- A sliding contact that joins two tracks on a circuit board as a selector turns.
- It is fixed under a plastic rotor. Datum: the rotor's underside, with x along the contact.
- Two 1.4 mm studs at x -7.1 and -4.1 pass through it and are headed to 2.4 mm.
- The board lies 2.5 mm below. The part touches it at x 6.7, on two tracks 3.2 mm apart, at y ±1.6.
- Contact force: 0.2 to 0.5 N on each track, which is gold-plated.
- It slides both ways through 157.5 degrees, over gaps between pads.
- Up to 1.5 A at 12.6 V.
- There are four in each instrument, so 20,000 a year.

The part must be a spring and a conductor at once, so it is phosphor bronze strip, 0.2 mm thick and plated. At 20,000 a year a progressive die pierces, bends and blanks it.

The base is 4.6 mm wide, with two 1.6 mm holes that also stop it from turning. A 1.8 mm slot leaves two fingers, each 1.4 mm wide, so each track keeps its own contact if the rotor tilts.

The fingers slope down at 15 degrees and are about 9 mm long. The shape is drawn as fitted; the die bends them 5 degrees further, a deflection of 0.77 mm. The force is 3 x 110,000 x 0.00093 x 0.77 / 9^3 = 0.32 N, and the stress at the root about 310 MPa, which hard bronze bears.

The toes curve up at an inner radius of 0.5 mm, so they ride over the edges of pads in both directions.

The part in CadQuery (millimetres):

```python
"""Wiper."""

from math import cos, radians, sin
import cadquery as cq

ROTOR_GAP = 2.5
WIPER_T, WIPER_WIDTH, FINGER_WIDTH, WIPER_BEND_R = 0.2, 4.6, 1.4, 0.5
WIPER_HEEL, WIPER_ROOT, WIPER_TOE, WIPER_SLOPE, TOE_BEND = -8.6, -2, 1, 15, 50
FINGER = (ROTOR_GAP - WIPER_T - (2 * WIPER_BEND_R + WIPER_T) * (1 - cos(radians(WIPER_SLOPE)))) / sin(radians(WIPER_SLOPE))
STUDS = [(-7.1, 0), (-4.1, 0)]
STUD_HOLE = 1.6

r = WIPER_BEND_R + WIPER_T / 2
slope = radians(WIPER_SLOPE)
rise = radians(TOE_BEND - WIPER_SLOPE)

path = (
    cq.Workplane("XZ")
    .moveTo(WIPER_HEEL, -WIPER_T / 2)
    .lineTo(WIPER_ROOT, -WIPER_T / 2)
    .tangentArcPoint((r * sin(slope), r * (cos(slope) - 1)), relative=True)  # knee
    .polarLine(FINGER, -WIPER_SLOPE)
    .tangentArcPoint((r * (sin(slope) + sin(rise)), r * (cos(slope) - cos(rise))), relative=True)  # toe
    .polarLine(WIPER_TOE, TOE_BEND - WIPER_SLOPE)
)
wiper = (
    cq.Workplane("YZ", origin=(WIPER_HEEL, 0, -WIPER_T / 2))
    .rect(WIPER_WIDTH, WIPER_T)
    .sweep(path)
)

# the slot between the fingers
slot = (
    cq.Workplane("XY", origin=(WIPER_ROOT + FINGER, 0, 0))
    .slot2D(2 * FINGER + 1, WIPER_WIDTH - 2 * FINGER_WIDTH)
    .extrude(-ROTOR_GAP - 1)
)
stud_holes = cq.Workplane("XY").pushPoints(STUDS).circle(STUD_HOLE / 2).extrude(-WIPER_T)

result = wiper.cut(slot).cut(stud_holes)
```
